Behind this control face of a toy motor hub sits a circuit board, its outer face at z = 13.8 (z outward from the hub's centre), held to the part by two 1.7 × 5 screws from behind at (6.3, −8) and (−6.3, 8). The part lies flush at z = 20 in a light ring of 30 mm bore with a shelf at z = 18.4, and needs a key to both ring and board at (0, 12.2). A slider already on the board's switch, 15.4 × 7.4 mm with rails 8 mm long and 9.8 mm across up to z = 18.15, must pass in from behind, travel ±2 mm along x, and be kept in against 15 N. A micro USB socket, 7.5 × 2.45 mm outside and ending at z = 18.6, stands at (0, −9.6); knocks on its plug put 50 N sideways on it. We need 20,000 a year.

The socket's solder joints should not carry the bending moment of a knock, so the panel does. A sleeve 3 mm deep with a 1.2 mm wall surrounds the socket with 0.05 mm a side. 

The panel is a 1.6 mm thick disc of ABS, injection moulded in a two-plate mould. It has 0.15 mm a side in the ring.

The slot is 19.7 mm long: the slider, its 4 mm of travel and 0.15 mm at each end. Its through-opening is only 15.7 mm, enough for the slider to enter from behind, with a floor at each end. At 7.8 mm wide, the slot leaves the panel 1 mm over each rail, which keeps the slider in.

Two 3.6 mm bosses stand on the board and take the screws. The post at (0, 12.2) keys the ring, and its 1.5 mm tip enters the board. Sunk chevrons show the two directions.

The part in FreeCAD (millimetres):

```python
"""Switch panel."""

import FreeCAD as App
import Part
from FreeCAD import Vector
from math import radians, tan

WALL = 1.6
RIB = 1
DRAFT = 0.5
RUN = 0.15
LOOSE = 0.2
LEAD_IN, SMALL_LEAD_IN = 0.3, 0.2  # entry chamfers
FACE = 20
MOUTH_EDGE = 0.2
RING_BORE_R = 15
PANEL_R, PANEL_BACK = RING_BORE_R - RUN, FACE - WALL
SLOT_L, SLOT_W, SLOT_DEPTH = 19.7, 7.8, 2.4
PORT_W, PORT_H, PORT_DROP, PORT_CORNER, PORT_CHAMFER = 8.3, 3.2, 9.6, 0.8, 1
PORT_COLLAR_H, PORT_WALL, PORT_PLAY = 3, 1.2, 0.05  # sleeve round the USB socket
ARROW_TIP, ARROW_PITCH, ARROW_H, ARROW_W, ARROW_DEPTH = 14.3, 1.3, 2.6, 0.9, 0.3
SLIDER_L = 15.4
TRAVEL = 2
RAIL_L = 8
PANEL_BOSS_D, PANEL_PILOT_D, BOARD_SCREWS = 3.6, 1.35, [(6.3, -8), (-6.3, 8)]
POST_AT, POST_D, PEG_D = (0, 12.2), 2.4, 1.5  # keys the ring and locates the board
BOARD_T = 1
BOARD_BACK = 12.8
BOARD_TOP = BOARD_BACK + BOARD_T
USB_W = 6.9
USB_H = 1.85
USB_CHAMFER = 0.75
USB_WALL = 0.3
BOARD_SCREW = (1.7, 5)


def rim(part, z, radius=None):
    """The edges of a part that lie at height z; with a radius, only such circles."""
    edges = [e for e in part.Edges if abs(e.BoundBox.ZMin - z) + abs(e.BoundBox.ZMax - z) < 1e-3]
    if radius:
        edges = [e for e in edges if isinstance(e.Curve, Part.Circle) and abs(e.Curve.Radius - radius) < 0.06]
    return edges


def post(d, start, end, at):
    """A drafted round post or core pin, d across at its free end at height start, and wider toward its root at end."""
    root = d / 2 + abs(end - start) * tan(radians(DRAFT))
    return Part.makeCone(d / 2, root, abs(end - start), Vector(at[0], at[1], start), Vector(0, 0, end - start))


def slot(length, width, start, end):
    """A solid slot, length overall, from height start to end."""
    r = width / 2
    x = length / 2 - r
    outline = Part.Wire([
        Part.LineSegment(Vector(-x, -r, start), Vector(x, -r, start)).toShape(),
        Part.Arc(Vector(x, -r, start), Vector(x + r, 0, start), Vector(x, r, start)).toShape(),
        Part.LineSegment(Vector(x, r, start), Vector(-x, r, start)).toShape(),
        Part.Arc(Vector(-x, r, start), Vector(-x - r, 0, start), Vector(-x, -r, start)).toShape(),
    ])
    return Part.Face(outline).extrude(Vector(0, 0, end - start))


def usb_outline(width, height, bevel, radius, depth):
    """The shape of a micro USB plug: wide side up, lower corners bevelled."""
    x, y = width / 2, height / 2
    corners = [(-x, y), (-x, bevel - y), (bevel - x, -y), (x - bevel, -y), (x, bevel - y), (x, y), (-x, y)]
    plug = Part.Face(Part.makePolygon([Vector(px, py, 0) for px, py in corners])).extrude(Vector(0, 0, depth))
    upright = [e for e in plug.Edges if abs(e.Vertexes[0].Z - e.Vertexes[-1].Z) > 0.01]
    return plug.makeFillet(radius, upright)


def usb_shell(more, depth):
    """The outside of the USB socket's shell, and more all round."""
    wall = USB_WALL + more
    return usb_outline(USB_W + 2 * wall, USB_H + 2 * wall, USB_CHAMFER + wall / 2, 2 * USB_WALL, depth)


floor = FACE - SLOT_DEPTH
panel = Part.makeCylinder(PANEL_R, WALL, Vector(0, 0, PANEL_BACK))

# Slider slot, with a floor at each end
ends = slot(SLOT_L + 2 * RIB, SLOT_W + 2 * RIB, floor - RIB, PANEL_BACK)
ends = ends.cut(slot(SLIDER_L + 2 * RUN, SLOT_W, floor - RIB, PANEL_BACK))
rail_l = RAIL_L + 2 * (TRAVEL + LOOSE)
ends = ends.cut(Part.makeBox(rail_l, 2 * SLOT_W, PANEL_BACK - floor + RIB, Vector(-rail_l / 2, -SLOT_W, floor - RIB)))
panel = panel.fuse(ends).removeSplitter()

# Screw bosses and key post
bosses = [post(PANEL_BOSS_D, BOARD_TOP, PANEL_BACK, at) for at in BOARD_SCREWS]
panel = panel.multiFuse(bosses).removeSplitter()
panel = panel.makeFillet(SMALL_LEAD_IN, rim(panel, PANEL_BACK, PANEL_BOSS_D / 2))

collar = usb_shell(PORT_PLAY + PORT_WALL, PORT_COLLAR_H).cut(usb_shell(PORT_PLAY, PORT_COLLAR_H))
collar_end = min(collar.Faces, key=lambda f: f.CenterOfMass.z)
mouth = min(collar_end.Wires, key=lambda w: w.Length)
collar = collar.makeChamfer(LEAD_IN, mouth.Edges)
panel = panel.fuse(collar.translated(Vector(0, -PORT_DROP, PANEL_BACK - PORT_COLLAR_H))).removeSplitter()

for x, y in BOARD_SCREWS:
    panel = panel.cut(Part.makeCylinder(PANEL_PILOT_D / 2, BOARD_SCREW[1], Vector(x, y, BOARD_TOP)))
panel = panel.fuse(post(POST_D, BOARD_TOP, PANEL_BACK, POST_AT))
panel = panel.fuse(post(PEG_D, BOARD_BACK, BOARD_TOP, POST_AT)).removeSplitter()
panel = panel.makeChamfer(SMALL_LEAD_IN, rim(panel, BOARD_BACK) + rim(panel, BOARD_TOP, PANEL_PILOT_D / 2))

panel = panel.cut(slot(SLOT_L, SLOT_W, floor, FACE))

# Charging port
port = usb_outline(PORT_W, PORT_H, PORT_CHAMFER, PORT_CORNER, WALL)
panel = panel.cut(port.translated(Vector(0, -PORT_DROP, PANEL_BACK))).removeSplitter()
mouths = [e for e in rim(panel, FACE) if (e.Vertexes[0].Point - Vector(0, 0, FACE)).Length < ARROW_TIP]
panel = panel.makeFillet(MOUTH_EDGE, mouths)

# Two sunk chevrons at each end of the slot
half = ARROW_H / 2
chevron = [(0, 0), (-half, half), (-half - ARROW_W, half), (-ARROW_W, 0), (-half - ARROW_W, -half), (-half, -half), (0, 0)]
for tip in (ARROW_TIP, ARROW_TIP - ARROW_PITCH):
    outline = Part.makePolygon([Vector(tip + x, y, FACE) for x, y in chevron])
    arrow = Part.Face(outline).extrude(Vector(0, 0, -ARROW_DEPTH))
    panel = panel.cut(arrow)
    panel = panel.cut(arrow.rotated(Vector(0, 0, 0), Vector(0, 0, 1), 180))

result = panel
Part.show(result)
```
